If the brake of a robot's lift or roll motor fails, its tool shaft drops with the load until a collar lands on the screw nut. Put a cushion between them.

z = 0 is the top of the nut's hub, 39.5 mm in diameter. The hub stands free for 10 mm below that, down to a flange whose screw heads leave 49 mm clear between them. The collar is 35 mm in diameter with a flat underside, chamfered 0.5 mm. It must first touch at z = 6. The 20 mm shaft passes through the middle and turns relative to the nut.

A full drop brings 13 J. In normal work nothing touches. The cushion turns with the nut at up to 3,600 rpm and has to stay on, yet come off by hand. 1,500 a year.

I mould a cap in TPU that grips the hub by its own stretch. Its skirt is 38.5 mm inside, 1 mm under the hub, and 6 mm long, with a chamfered mouth to start it. No screw or glue can then come loose on a turning part.

The pad is 6 mm thick, which sets the contact height. Its top is 37 mm wide, so the 35 mm collar lands fully on it. If it squashes by about 3 mm, 13 J means a mean force of 4.3 kN. A drop test must confirm that.

The 22 mm bore keeps 1 mm from the shaft in normal running. In a full crash the urethane may bulge and touch it. The outside tapers upward, so the part leaves a simple two-part mould split at the skirt's end.

CAD program (CadQuery, mm):

```python
"""Lift buffer."""

import cadquery as cq

LEAD_IN = 0.5
NUT_HUB = 39.5
COLLAR_D = 35
LIFT_BUFFER_T, LIFT_BUFFER_D, LIFT_BUFFER_SKIRT, BUFFER_BORE = 6, 46, 6, 22

r, hub = LIFT_BUFFER_D / 2, NUT_HUB / 2 - 0.5
buffer = (
    cq.Workplane("XZ")
    .polyline([
        (hub + LEAD_IN, -LIFT_BUFFER_SKIRT),
        (r, -LIFT_BUFFER_SKIRT),
        (r - 0.1, 0),
        (COLLAR_D / 2 + 1, LIFT_BUFFER_T),
        (BUFFER_BORE / 2 + 0.1, LIFT_BUFFER_T),
        (BUFFER_BORE / 2, 0),
        (hub, 0),
        (hub, 1 - LIFT_BUFFER_SKIRT),
    ])
    .close()
    .revolve(360, (0, 0), (0, 1))
)

result = buffer
```
